We need a seat for an adjustable sensor flag on top of a gantry beam, 40 a year.

The beam is steel tube with a 3 mm wall. Measured outboard from its centre line, the free flat strip on top runs from 13 mm, where a rail ends, to 44 mm, where the tube's corner begins to round. The flag's centre line is at 30 mm.

The flag is 20 mm wide and 361 mm long. From its front end, its two slotted feet take M6 screws at 200 and 339 mm. The screws reach 5.4 mm below the flag's underside. The flag is moved along and tightened again whenever a station is set. The only working load is the light push of a switch roller. The place is dusty and sometimes wet.

A 3 mm tube wall holds only three turns of an M6 thread, too few for screws that are loosened again and again. The seat therefore brings its own thread: S235 flat bar, 20 × 8 mm, sawn to 361 mm and welded to the beam.

At 8 mm thick it takes the full 5.4 mm of screw and leaves 2.6 mm under the tip, so the screw never bottoms on the beam. The two M6 holes go right through the bar, which makes them easy to tap before welding.

Its width matches the flag's. Centred at 30 mm it lies between 20 and 40 mm, which leaves 7 mm to the rail and 4 mm to the tube's corner for the weld. It is as long as the flag, so both feet are supported and its front end shows where the flag's edge stands before adjustment.

CAD program (FreeCAD, mm):

```python
"""Flag seat. x runs along the beam from the seat's middle, with the flag's front end toward -x; z runs up from the beam's top."""

import FreeCAD as App
import Part
from FreeCAD import Vector

CAM_LEAD = 5  # the limit switch opens so far ahead of the flat of the flag's cam

# travel sensors
SENSOR_PITCH = 130
SENSOR_LIMIT = 100  # from each sensor out to its switch
SENSOR_OVERRUN = 6

# flag
FLAG_W = 20
FLAG_TARGET = 172
FLAG_CAM = 70
FLAG_FOOT = 50
FLAG_SCREW = 28

FLAG_SEAT_T = 8  # a tapped flat bar on the beam under each flag
FLAG_L = SENSOR_PITCH + SENSOR_LIMIT + SENSOR_OVERRUN + CAM_LEAD + FLAG_CAM
FLAG_SEAT_L = FLAG_L + FLAG_FOOT
FLAG_SLOTS = (FLAG_TARGET + FLAG_SCREW, FLAG_L + FLAG_SCREW)  # both behind the target, so that no sensor switches on a screw's head
l = FLAG_SEAT_L
w = FLAG_W
t = FLAG_SEAT_T
holes = [(x - FLAG_SEAT_L / 2, 0, 6) for x in FLAG_SLOTS]

flat = Part.makeBox(l, w, t, Vector(-l / 2, -w / 2, 0))
for x, y, d in holes:
    flat = flat.cut(Part.makeCylinder(d / 2, t + 2, Vector(x, y, -1)))

result = flat
Part.show(result)
```
